- It holds eleven cables in order where they run up between two mast uprights.
- Datum: midway between the uprights; x across, y to the rear.
- Uprights: inner faces at x ±50, outer faces at ±70, rear faces at y 20. A slot for M4 nuts runs up each rear face at x ±60.
- Cables at y −8, as x (diameter): −36 (4), −16 (3), −6 (4), 6 (4), 16 (3), 26 (2.5).
- Cables at y 8: −26 (4), −16 (2.5), 0 (4), 16 (4), 36 (4).
- Cables arrive with their plugs on, and must go in and out by hand, one at a time.
- Load: the cables' own weight and small tugs.
- Needed: 600 a year.

Since the plugs are already on, no cable can be threaded through a closed hole. Each gets a keyhole instead: a round seat of 0.9 of the jacket's diameter, with a mouth 0.8 of the jacket wide, open to the near edge. The jacket squeezes through and then can't slip out sideways. Lengthwise the seat's grip holds it: a seat of the jacket's own diameter wouldn't squeeze it, so the cable's weight or a tug could draw it through. At 0.9 of the jacket, a 4 mm cable sits in 3.6 mm. A soft jacket of some 10 MPa, squeezed by a tenth, presses back with up to 1 MPa. If loose cores leave only a tenth of that, the seat's 88 mm² at a friction of 0.3 still hold 0.1 × 88 × 0.3 = 2.6 N, about ten times what a metre of the cable weighs. The two rows open to opposite sides, so every cable can be reached, and at least 6.8 mm of plastic stays between neighbours.

The bar is 22 mm deep and fits between the uprights with 0.3 mm to spare at each end. Arms 6 mm wide lead back to ears that lie on the uprights' rear faces, where one M4 screw each holds them in the slots.

The whole shape is one outline, 12 mm high. Printed flat in ABS it needs no support, and a cable that is pressed in pushes along the layers, not across them. The lips are 3 mm long and at least 6.8 mm thick, so they don't flex; only the jacket gives. At 600 a year a mould would hardly pay, and a changed cable costs only a new file.

The part in build123d (millimetres):

```python
"""Cable comb. Screwed to the back of the uprights; each cable is pressed into a keyhole that grips its jacket."""

import math
from build123d import *

def pair(x, y):
    return [(-x, y), (x, y)]


CLEAR = {3: 3.4, 4: 4.5, 5: 5.5, 6: 6.6}  # ISO 273 medium
MAST_X = 60
MAST_W = 20
MAST_DEPTH = 40
MAST_SIDE = MAST_X + MAST_W / 2
COMB_HEIGHT = 12
COMB_EAR = 6
COMB_ROW = 8
HARNESS = {"left servo": (-36, -COMB_ROW, 4), "front step": (-16, -COMB_ROW, 3), "screen": (-6, -COMB_ROW, 4), "network": (6, -COMB_ROW, 4),
           "skirt speaker": (16, -COMB_ROW, 3), "pan sensor": (26, -COMB_ROW, 2.5),
           "pan motor": (-26, COMB_ROW, 4), "tilt sensor": (-16, COMB_ROW, 2.5), "stop button": (0, COMB_ROW, 4), "tilt motor": (16, COMB_ROW, 4), "right servo": (36, COMB_ROW, 4)}  # x, y, diameter


def facing(y):
    """The upright plane at y, seen from the front."""
    return Plane.XZ.offset(-y)


def drilled(plane, spots, d, depth=None):
    with Locations(plane), Locations(*spots):
        Hole(d / 2, depth)


between, back = MAST_X - MAST_W / 2 - 0.3, MAST_DEPTH / 2
half = [(between, -COMB_ROW - 3), (between, back), (MAST_SIDE, back), (MAST_SIDE, back + COMB_EAR), (between - COMB_EAR, back + COMB_EAR), (between - COMB_EAR, COMB_ROW + 3)]
with BuildPart() as comb:
    with BuildSketch():
        Polygon(*half, *[(-x, y) for x, y in half[::-1]], align=None)
        for x, y, d in HARNESS.values():
            with Locations((x, y)):
                Circle(0.9 * d / 2, mode=Mode.SUBTRACT)  # tighter than the jacket, so the cable can't slide through
            with Locations((x, y + math.copysign(2, y))):
                Rectangle(0.8 * d, 4, mode=Mode.SUBTRACT)
    extrude(amount=COMB_HEIGHT / 2, both=True)
    drilled(facing(back), pair(MAST_X, 0), CLEAR[4], COMB_EAR)

result = comb.part
```
